Design the rear cover of a servo motor whose drive electronics hang from it and must shed their heat through it. Let z = 0 be the joint face, rearward positive; x right, y up from behind.

The bracket it closes is 99.6 mm square, with M3 threads at (±28.35, ±41) and (±45.3, ±22.4). Its four corner lands meet the cover at z = 0, bare metal on bare metal, and earth it. Between them its rim lies at z = −0.8, and a flat NBR gasket 1 mm thick is squeezed into that gap. Two 4 mm guide pins at (±40.66, 40.66) must stand 15 mm out of the cover toward the motor.

The drive board's rear face is at z = −5.2, with M3 screws at (±37.5, ±26). Its power module, 22 × 44.4 mm, is centred at (−6, −4) with its hot face at z = 1.5, and is held by M3 screws at (−6, 16.6) and (−6, −24.6).

There is 16 mm of room behind the joint. The air is still, at 40 °C and dusty, and the motor may be mounted at any angle about its shaft. The cover may reach 90 °C and must seal to IP55. Output is 3,000 a year.

Cooling with still air, at any angle, asks for pins instead of long fins, since air can rise between them either way. Die casting in A380 forms them with the plate.

Six slots each way, at 11.34 mm pitch, leave square pins about 3 mm thick and 11 mm high. Each adds roughly 4 × 2.95 × 11 = 130 mm² of surface over 129 mm² of plate. Toward the edges they become short ribs. The corners would be solid blocks of 17 mm, so each has a 13.6 mm pocket.

The slots are 8.1 mm wide at the floor and 8.7 mm at the top, since a wall 100 mm high and 50 K above the air wants about 7 mm. Twelve slots at half the pitch would leave nearly five times as many pins, but gaps of only 2.6 mm on average. There the air would rise at only 9.81 × 50/338 × 0.0026²/(12 × 2 × 10⁻⁵) = 0.04 m/s, so all twelve slots together would carry off less than 1 W, and dust would soon fill them. The wide slots have less surface, but the air reaches it.

The module lies on a milled pad with 3.5 mm of metal behind it to the slot floors. Its screws enter bosses that fill the space between pins, but only to 4.3 mm above the slot floors, so that air passes over them. Four bosses reach forward to z = −5.2 and carry the board.

The guide pins press into holes reamed to 3.98 mm, so they stay tight when the cover is warm. The cover screws' heads sit in 6.5 mm counterbores, four in the floors of the outermost slots and four in ribs at the sides.

The part in CadQuery (millimetres):

```python
"""Finned cover."""

import math
import cadquery as cq

SIDE, BEVEL = 100, 3
BODY_END = 76
BOLT_CIRCLE = 115
BOLT_PITCH = BOLT_CIRCLE * math.cos(math.radians(45))
STOCK = 0.5
DRAFT_OUT = 1.2
DRAFT_IN = 2.5
DRAFT_SHORT = 5
CAST_FILLET = 0.8
CLEAR = {2.5: 2.9, 3: 3.4, 4: 4.5}  # clearance holes
PITCH = {2.5: 0.45, 3: 0.5, 4: 0.7, 5: 0.8, 6: 1, 8: 1.25}
REAR_SIDE, BAY_END = 99.6, 19.2
BAY_WALL = 4.2
TUBE_R, BOSS_POST = 7.5, 3.6
LAND_H = 0.8
RIM = BAY_END + LAND_H
COVER_Z = BODY_END + RIM
FIN_FOOT, FIN_TOP, FIN_SLOTS, FIN_PITCH, SLOT_W, FIN_DRAFT = 5, 16, 6, 11.34, 8.1, 1.5  # still air wants slots of 7 or more
DOME_R, DOME_AT_SIDE, DOME_EDGE = 115, 14.7, 1.5
COVER_SCREW_X, COVER_SCREW_Y, COVER_CBORE, CORNER_POCKET = 2.5 * FIN_PITCH, 41, 6.5, 13.6  # these screws stand in the outermost slots
SIDE_SCREW_X, SIDE_SCREW_Y = 45.3, 22.4
SIDE_POST_X, SIDE_POST_W, SIDE_POST_SLANT = 42.3, 3, 35  # posts round the side screws, with slanting flanks, as on the bracket
GUIDE_D = 4
GUIDE_SEAT = GUIDE_D - 0.02  # reamed under size, so that the m6 pins stay tight in the warm cover
COVER_FLOOR, MODULE_SEAT = 2, 1.5
BOARD_BACK = 90.8
BOARD_SCREW_X = 37.5
BOARD_SCREW_Y = 26
BOARD_BOSS = 3.3
BOARD_THREAD, BOARD_DRILLED = 7.3, 8.2
MODULE_AT = (6, -4)
MODULE_SIZE = (22, 44.4, 5.4)
MODULE_SCREW = 20.6
MODULE_THREAD, MODULE_DRILLED = 5.6, 6.8


def lean(height, angle):
    return height * math.tan(math.radians(angle))


def four(x, y):
    return [(x, y), (-x, y), (-x, -y), (x, -y)]


BOLTS = four(BOLT_PITCH / 2, BOLT_PITCH / 2)
COVER_SCREWS = four(COVER_SCREW_X, COVER_SCREW_Y) + four(SIDE_SCREW_X, SIDE_SCREW_Y)
GUIDES = BOLTS[:2]
BOARD_SCREWS = four(BOARD_SCREW_X, BOARD_SCREW_Y)
MODULE_SCREWS = [(-MODULE_AT[0], MODULE_AT[1] + way * MODULE_SCREW) for way in (1, -1)]


def all_round(quarter):
    """The corners (x, y) of an outline that is symmetric about both axes, from its first quarter."""
    upper = [*quarter, *[(-x, y) for x, y in reversed(quarter)]]
    return [(way * x, way * y) for way in (1, -1) for x, y in upper]


def discs(places, d, z):
    return cq.Workplane(origin=(0, 0, z)).pushPoints(places).circle(d / 2)


def tapped(places, z, d, thread, drilled):
    """Blind tapped holes that run up from z, with a flat drilled end."""
    core = d - PITCH[d]
    return discs(places, d, z).extrude(thread).union(discs(places, core, z).extrude(drilled))


def bay_corners():
    """The room for the drive, between the corners and the posts for the cover's screws."""
    wall, tube = REAR_SIDE / 2 - BAY_WALL, BOLT_PITCH / 2 - TUBE_R
    face, top = SIDE_POST_X, SIDE_POST_W / 2
    foot = top + lean(wall - face, SIDE_POST_SLANT)
    return all_round([(wall, SIDE_SCREW_Y - foot), (face, SIDE_SCREW_Y - top), (face, SIDE_SCREW_Y + top), (wall, SIDE_SCREW_Y + foot), (wall, tube), (tube, tube),
                      (tube, COVER_SCREW_Y - BOSS_POST), (COVER_SCREW_X - BOSS_POST, COVER_SCREW_Y - BOSS_POST), (COVER_SCREW_X - BOSS_POST, wall)])


def bay(grow, z):
    outline = cq.Wire.makePolygon([cq.Vector(x, y, z) for x, y in bay_corners()], close=True)
    outline = outline.fillet2D(1.4, outline.Vertices())
    return cq.Workplane(origin=(0, 0, z)).add(outline).toPending().offset2D(grow)


def cover_casting():
    centre = DOME_AT_SIDE - math.sqrt(DOME_R ** 2 - (SIDE / 2) ** 2)
    seat = BOARD_BACK - COVER_Z - STOCK
    square = cq.Sketch().rect(REAR_SIDE, REAR_SIDE).vertices().chamfer(BEVEL)
    dome = cq.Workplane().sphere(DOME_R).rotate((0, 0, 0), (0, 1, 0), 90).translate((0, 0, centre))
    body = (
        cq.Workplane(origin=(0, 0, -STOCK))
        .placeSketch(square)
        .extrude(FIN_TOP + STOCK, taper=DRAFT_OUT)
        .intersect(dome)
        .faces("%SPHERE")
        .edges()
        .filter(lambda e: e.Center().z < FIN_TOP - 0.1)
        .fillet(DOME_EDGE)
    )

    flare = SLOT_W / 2 + lean(FIN_TOP, FIN_DRAFT)
    slot = (
        cq.Sketch()
        .polygon([(-SLOT_W / 2, 0), (SLOT_W / 2, 0), (flare, FIN_TOP), (-flare, FIN_TOP), (-SLOT_W / 2, 0)])
        .vertices("<Y")
        .fillet(CAST_FILLET)
    )
    for plane in ("XZ", "YZ"):
        slots = (
            cq.Workplane(plane, origin=(0, 0, FIN_FOOT))
            .rarray(FIN_PITCH, 1, FIN_SLOTS, 1)
            .placeSketch(slot)
            .extrude(SIDE, both=True)
        )
        body = body.cut(slots)
    body = body.cut(discs(BOLTS, CORNER_POCKET, FIN_FOOT).extrude(FIN_TOP - FIN_FOOT, taper=-DRAFT_IN))

    for place in MODULE_SCREWS:  # their bosses reach from pin to pin
        x, y = [FIN_PITCH / 2 * round(2 * value / FIN_PITCH) for value in place]
        boss = (
            cq.Workplane(origin=(x, y, COVER_FLOOR))
            .rect(FIN_PITCH, FIN_PITCH)
            .extrude(MODULE_SEAT + MODULE_DRILLED + 1 - COVER_FLOOR, taper=DRAFT_IN)
        )
        body = body.union(boss)

    body = body.cut(bay(-0.7, COVER_FLOOR).extrude(-(COVER_FLOOR + STOCK), taper=-DRAFT_SHORT))
    pad = cq.Sketch().rect(MODULE_SIZE[0] + 1, MODULE_SIZE[1] + 3).vertices().fillet(2)
    body = body.union(
        cq.Workplane(origin=(-MODULE_AT[0], MODULE_AT[1], COVER_FLOOR))
        .placeSketch(pad)
        .extrude(MODULE_SEAT - STOCK - COVER_FLOOR, taper=DRAFT_SHORT)
    )
    board_bosses = discs(BOARD_SCREWS, 2 * (BOARD_BOSS + lean(COVER_FLOOR - seat, DRAFT_IN)), COVER_FLOOR)
    return body.union(board_bosses.extrude(seat - COVER_FLOOR, taper=DRAFT_IN))


seat = BOARD_BACK - COVER_Z
rim_cut = cq.Workplane(origin=(0, 0, -1)).rect(2 * SIDE, 2 * SIDE).extrude(1).cut(bay(-1, -1).extrude(1))
module_cut = cq.Workplane(origin=(-MODULE_AT[0], MODULE_AT[1], MODULE_SEAT)).box(
    MODULE_SIZE[0] + 4, MODULE_SIZE[1] + 6, 1, centered=(True, True, False)
).translate((0, 0, -1))

result = (
    cover_casting()
    .cut(rim_cut)
    .cut(discs(BOARD_SCREWS, 10, seat - 1).extrude(1))
    .cut(discs(GUIDES, GUIDE_SEAT, 0).extrude(FIN_FOOT))
    .cut(module_cut)
    .copyWorkplane(cq.Workplane(origin=(0, 0, FIN_TOP)))
    .pushPoints(COVER_SCREWS)
    .cboreHole(CLEAR[3], COVER_CBORE, FIN_TOP - FIN_FOOT + STOCK, FIN_TOP)
    .cut(tapped(BOARD_SCREWS, seat, 3, BOARD_THREAD, BOARD_DRILLED))
    .cut(tapped(MODULE_SCREWS, MODULE_SEAT, 3, MODULE_THREAD, MODULE_DRILLED))
)
```
